Each of a robot's four motor drivers stands in a closed sheet-metal tub whose floor can collect a little condensation, and needs a support that keeps it dry and leads about 15 W of heat down into the floor. The driver's base is 112 x 72 mm with a 2 mm thick fixing ear at each end, and two M4 studs, 63 mm to each side of its middle, stand 17 mm above the floor and must still take the ear and a 5 mm lock nut. There is room for 150 x 75 mm on the floor, and 600 are needed a year.

The studs set the height: 17 mm less the 2 mm ear and the 5 mm nut leaves at most 10. Flat bar 7.94 mm thick fits under that and lifts the driver clear of a film of water.

The bar is 6061 aluminium, 63.5 mm wide and sawn to 138 mm, so it runs past both ears. Over that area 15 W drops less than 0.1 K through the thickness, so the joints at its two faces matter more than the metal. A hollow or folded support would keep the driver as dry, but would carry much less heat.

The only other work is two 4.5 mm holes, 126 mm apart, for the studs. Using the bar's full stock width leaves no edge to mill.

CAD program (CadQuery, mm):

```python
"""Driver plinth."""

import cadquery as cq

T79 = 7.94
CLEAR = {2: 2.4, 3: 3.4, 4: 4.5, 5: 5.5, 6: 6.6, 8: 9}
DRIVER_SIZE = (112, 72, 34)
PLINTH = (63.5, T79)  # flat bar that keeps a driver out of the wet, and leads its heat into the floor
EAR = 7  # a bought box's fixing holes lie this far beyond its ends

PLINTH_L = DRIVER_SIZE[0] + 2 * EAR + 12

result = (
    cq.Workplane("XY")
    .rect(PLINTH_L, PLINTH[0])
    .rarray(DRIVER_SIZE[0] + 2 * EAR, 1, 2, 1)
    .circle(CLEAR[4] / 2)
    .extrude(PLINTH[1])
)
```
